People reach into a wafer handler from above. Over its aligner we want a guard that keeps a hand off the wafer. Positions are x, y in mm from the middle of the table's six rest pins; the robot comes from -y.
- Two bars carry it. Their tops are 6 x 100 mm, centred at x = ±110, with M3 threads at y = ±38.
- A 200 mm wafer lies 11 mm below the guard. At hand-over its centre is at (0, -10).
- The table's front edge is at y = -96.
- A sensor hood, 108 mm wide, stands up through the guard's level from y = 70 to the rear. The guard is fitted after it, from above.
- Clean air must flow down through the guard onto the wafer.
- A resting hand weighs about 5 N and must not press the guard onto the wafer.
- The wafer should stay visible. The guard may not shatter or hold a static charge.
- Width: at most 250 mm.
- 300 a year, no moulds.

Static-dissipative polycarbonate is clear enough to watch the wafer and tough enough not to shatter. The guard is routed from 3 mm amber sheet, 226 x 214 mm, so it needs no mould.

For the air there are 54 holes of 15 mm. Most stand 25 mm apart, which leaves webs of 10 mm. At the middle column 73 mm of material remains, with a second moment of 73 x 3³ / 12 = 164 mm⁴. A hand of 5 N sags the 220 mm span by 5 x 220³ / (48 x 2300 x 164) = 3 mm, against the 11 mm to the wafer. This is an estimate, to be tested.

A notch 126 mm wide, open to the rear, clears the hood by 9 mm at each side and 3 mm in front. The guard can therefore be lowered past it.

Three shortfalls remain. The front edge is in line with the table, so a centred 200 mm wafer stands out 14 mm at hand-over. And a fingertip can enter a 15 mm hole and touch the wafer, 14 mm below the guard's top. It can also enter the 9 mm gap at each side of the hood: at x = 54 the wafer's rim reaches y = 74, 7 mm behind the notch's front edge.

So the guard as drawn does not yet keep a hand off the wafer. Before it is made, its front edge must move out 24 mm, to y = -120; check that the robot's wrist stays clear of it. The notch must narrow to 114 mm, which leaves 3 mm at each side of the hood, as in front. The vents must become 204 holes of 8 mm, 12.5 mm apart in 17 columns of 12, which stop a fingertip short of the wafer. Their open area is no smaller: 204 x 8² = 13056 against 54 x 15² = 12150. At the middle column 187 - 12 x 8 = 91 mm of material then remains, more than the 73 mm reckoned with above. The longer front edge must be tested under the hand's 5 N too.

The part in build123d (millimetres):

```python
"""Guard."""

from build123d import *

CLEARANCE = {2.5: 2.9, 3: 3.4, 4: 4.5, 5: 5.5}
EDGE_BREAK = 0.3
CORNER_R = 3.5
FRAME_Y = 24.5
TOP_L = 241
TABLE_FRONT = FRAME_Y - TOP_L / 2
TABLE_W, TABLE_REAR, TABLE_R = 226, 118, 25
BAR_T = 6
BAR_X = (TABLE_W - BAR_T) / 2
GUARD_SCREW_Y = 38
GUARD_T = 3
VENT_D, VENT_PITCH, VENT_COLUMNS, VENT_ROWS, VENT_FRONT, VENT_OUTER_X = 15, 25, 7, 6, -76, 96.5
GUARD_NOTCH_W, GUARD_NOTCH_Y = 126, 67


def rims(piece):
    """The outer edges of the lowest and the highest face."""
    faces = piece.faces().filter_by(Axis.Z).sort_by(Axis.Z)
    return faces[0].outer_wire().edges() + faces[-1].outer_wire().edges()


def table_outline():
    with BuildSketch() as outline:
        with Locations((0, (TABLE_FRONT + TABLE_REAR) / 2)):
            RectangleRounded(TABLE_W, TABLE_REAR - TABLE_FRONT, TABLE_R)
    return outline.sketch


middle = VENT_FRONT + (VENT_ROWS - 1) * VENT_PITCH / 2
with BuildPart() as guard:
    extrude(table_outline(), GUARD_T)
    with BuildSketch():
        with Locations((0, TABLE_REAR)):  # notch round the hood
            RectangleRounded(GUARD_NOTCH_W, 2 * (TABLE_REAR - GUARD_NOTCH_Y), CORNER_R)
        with Locations((0, middle)), GridLocations(VENT_PITCH, VENT_PITCH, VENT_COLUMNS, VENT_ROWS):
            Circle(VENT_D / 2)
        with Locations((0, middle + VENT_PITCH)), GridLocations(2 * VENT_OUTER_X, VENT_PITCH, 2, VENT_ROWS):
            Circle(VENT_D / 2)
        with GridLocations(2 * BAR_X, 2 * GUARD_SCREW_Y, 2, 2):
            Circle(CLEARANCE[3] / 2)
    extrude(amount=GUARD_T, mode=Mode.SUBTRACT)
    chamfer(rims(guard).group_by(Axis.Z)[-1], EDGE_BREAK)

result = guard.part
```
